We need the plate that spreads a paint robot's column load into a concrete floor. Take the plate's centre as datum, x toward the column's back.

The column stands on a flange 800 (x) by 1,080 mm, 50 thick, centred on the plate. Six M20 x 80 screws pass down through it at x -345, 0 and 345, y ±490.

Below, the installers use M20 anchors. They level the plate on screws first, then grout under it, and afterwards want those levelling holes closed with M20 screws.

The column brings up to 35 kNm of overturning moment, from any side. Floor room is 1.6 x 1.6 m. The booth is indoors, with solvent and paint mist. 100 a year.

The column's own flange is too small to anchor well: at its six screw positions, 35 kNm from the worst direction would pull 28 kN on a corner anchor. A plate of 1,440 x 1,420 mm moves the anchors out to 665 and 655 mm, and the pull drops to about 12 kN.

It is flame-cut from S235 plate, then drilled, tapped and painted. The 40 mm thickness lets the column's screws engage 30 mm, one and a half diameters. Bending at the flange's edge is low: two anchors × 12 kN × 265 mm over the plate's full width gives 17 MPa.

Eight 22 mm anchor holes and eight M20 levelling threads alternate round the edge. The levelling threads take the corners and the middles of the sides, where they steady the plate best before grouting. The corners are rounded to 15 mm.

The part in CadQuery (millimetres):

```python
"""Floor plate."""

import cadquery as cq

CLEARANCE = {3: 3.4, 4: 4.5, 5: 5.5, 6: 6.6, 8: 9, 10: 11, 12: 13.5, 16: 17.5, 20: 22}  # ISO 273, medium


def grid_of(xs, ys):
    return tuple((x, y) for x in xs for y in ys)


FLOOR_PLATE = (1440, 1420, 40)
ANCHOR_EDGE = 55
ANCHORS, JACK_POINTS = (tuple((i * (FLOOR_PLATE[0] / 2 - ANCHOR_EDGE) / 2, j * (FLOOR_PLATE[1] / 2 - ANCHOR_EDGE) / 2) for i, j in grid_of(range(-2, 3), range(-2, 3))
                              if 2 in (abs(i), abs(j)) and (i + j) % 2 == odd) for odd in (1, 0))  # in turn round the edge
FOOT_BOLTS = grid_of((-345, 0, 345), (-490, 490))
FOOT_BOLT_SIZE = 20

length, width, thickness = FLOOR_PLATE
plate = (
    cq.Workplane("XY")
    .box(length, width, thickness, centered=(True, True, False))
    .edges("|Z").fillet(15)
    .faces(">Z").workplane(origin=(0, 0, thickness))
    .pushPoints(ANCHORS).hole(CLEARANCE[20])
    .pushPoints(FOOT_BOLTS + JACK_POINTS).hole(FOOT_BOLT_SIZE)
)

result = plate
```
